The left drive wheel of a robot vacuum hangs on a swinging gearbox, and this is its open half. Measure from the pivot axis, along the arm, and outward from the inner face. A 24.4 mm motor with screws 17 mm apart sits on the pivot axis, inboard. A fixed 28.4 mm saddle there, 1.6 to 5 mm inboard, carries the arm. Gear pins of 2 mm stand at 18.9 and 37.8 mm, and an 8 x 4 mm axle bush at 56.7 mm. A cover closes the case 14.2 mm out, and its 8 mm trunnion on the pivot axis turns in a second fixed saddle, 18 to 21.6 mm out, which keeps the arm from tipping. A spring pulls with 18 N, 26 mm above the pivot and 12.7 mm out. A switch lever directly above the pivot must stay pressed, at 16 mm radius, for the first 16 degrees of the wheel's drop and be free by about 22 of 26. Knocks reach 100 N. Yearly need: 60,000.

One moulding can be gearbox, suspension arm and switch cam together, which saves two joints. ABS is stiff enough and holds its size, with 1.8 mm walls and floor.

The pivot costs no extra part: a sleeve, 28.1 mm outside, stands round the motor and turns in the saddle. The motor therefore stays on the axis and its leads only twist.

The spring's lug is 3 mm thick and 7 mm wide near its hole. There 18 N x 4 mm / 24.5 mm³ gives 3 MPa, low enough for a load that never goes away. The cam keeps its 16 mm radius to 16 degrees past the lever, then falls away over 11 degrees.

Pin holes are 1.97 mm for a press fit, and the second pin's boss is taller because its gear sits higher. Four screw bosses stand between the gears, at the edges.

The model, in OpenSCAD:

```openscad
// Left wheel case.

$fn = 144;
eps = 0.01;

DRAFT = 0.6;
CLEAR = 3.2;
SMALL_PILOT = 1.75;
SMALL_BOSS = 4.8;
PIN_SEAT = 1.97;
SIDES = [1, -1];
BUSH_D = 8.0;
WHEEL_M = 0.6;
WHEEL_PINION = 13;
WHEEL_GEAR = 50;
WHEEL_STEP = WHEEL_M * (WHEEL_PINION + WHEEL_GEAR) / 2;
ARM = 3 * WHEEL_STEP;
CASE_FLOOR = 1.8;
CASE_H = 14.2;
CASE_END_R = 14.4;
CASE_R = 18.2;
WHEEL_LEVELS = [2.2, 6.0, 10.2];
WHEEL_PIN_Z = [0.0, 1.0];
CASE_SCREWS = [for (k = [1.5, 2.5], s = SIDES) [k * WHEEL_STEP, s * 15.6]];
SLEEVE_D = 28.4;
MOTOR_HOLES = 17.0;
LUG_R = 26.0;
LUG_HALF = 3.5;
CAM_R = 16.0;
CAM_LAND = 16.0;
CAM_FLANK = 11.0;

pins = [for (k = [1, 2]) [k * WHEEL_STEP, 0]];

function polar(r, angle) = [r * cos(angle), r * sin(angle)];

module at(places) {
    for (p = places) translate(p) children();
}

// A round post or hole along Z from start to end, narrowing by the draft.
module post(d, start, end, slope = DRAFT) {
    h = abs(end - start);
    far = d / 2 - h * tan(slope);
    translate([0, 0, min(start, end)])
        cylinder(h = h, r1 = start < end ? d / 2 : far, r2 = start < end ? far : d / 2);
}

module wheel_case(start, end, by = 0) {
    hull()
        for (c = [[0, CASE_END_R], [WHEEL_STEP, CASE_R], [ARM, CASE_R]])
            translate([c[0], 0]) post(2 * (c[1] + by), start, end, 1);
}

module cam_outline() {
    polygon([
        [0, 0],
        for (a = [70 : 90 + CAM_LAND]) polar(CAM_R, a),
        polar(CASE_END_R - 0.2, 90 + CAM_LAND + CAM_FLANK)
    ]);
}

module cam() {
    hull() {
        translate([0, 0, CASE_H - eps]) linear_extrude(eps) cam_outline();
        linear_extrude(eps) offset(delta = -CASE_H * tan(1)) cam_outline();
    }
}

module lug() {
    side = [[LUG_HALF + 4, CASE_END_R - 2.5], [LUG_HALF, LUG_R - 4], [LUG_HALF, LUG_R + 4.5]];
    translate([0, 0, CASE_H - 3])
        linear_extrude(3)
            offset(r = -1) offset(r = 2) offset(delta = -1)
                polygon([each side, for (i = [2 : -1 : 0]) [-side[i][0], side[i][1]]]);
}

module sleeve() {
    h = 5.5;
    outer = (SLEEVE_D - 0.3) / 2;
    inner = 24.8 / 2;
    thin = h * tan(1);
    rotate_extrude()
        polygon([
            [inner + thin, -h], [outer - thin, -h],
            [outer, 0], [outer, eps], [inner, eps], [inner, 0]
        ]);
}

module bush_seat(mouth, bottom) {
    r = BUSH_D / 2 - 0.03;
    translate([ARM, 0])
        rotate_extrude()
            polygon([
                [0, bottom], [r, bottom], [r, mouth - 1.2],
                [r + 0.3, mouth], [r + 0.3, mouth + eps], [0, mouth + eps]
            ]);
}

module motor_seat(boss_d, screw_d, apart = MOTOR_HOLES) {
    post(boss_d, -1, CASE_FLOOR + 1, 0);
    at([for (s = SIDES) [0, s * apart / 2]]) post(screw_d, -1, CASE_FLOOR + 1, 0);
}

difference() {
    union() {
        difference() {
            union() {
                wheel_case(CASE_H, 0);
                cam();
                lug();
            }
            wheel_case(CASE_H + eps, CASE_FLOOR, -1.8);
        }
        sleeve();
        at(CASE_SCREWS) post(SMALL_BOSS - 0.3, CASE_H, 1, -DRAFT);
        for (i = [0, 1])
            translate(pins[i]) post(5.4, 1, WHEEL_LEVELS[i] - 0.15);
        translate([ARM, 0]) post(11.4, 1, 5.6);
        // closes the foot of the first pin's seat
        translate(pins[0]) post(5.4, -1, eps, 0);
    }
    bush_seat(5.6, 1.6);
    for (i = [0, 1])
        translate(pins[i]) post(PIN_SEAT, WHEEL_PIN_Z[i], 7, 0);
    // Cored holes for thread-forming screws
    at(CASE_SCREWS) post(SMALL_PILOT + 0.1, CASE_H + eps, CASE_H - 9);
    translate([0.4, LUG_R]) post(2.2, 0, CASE_H + eps, 0);
    motor_seat(6.5, CLEAR);
}
```
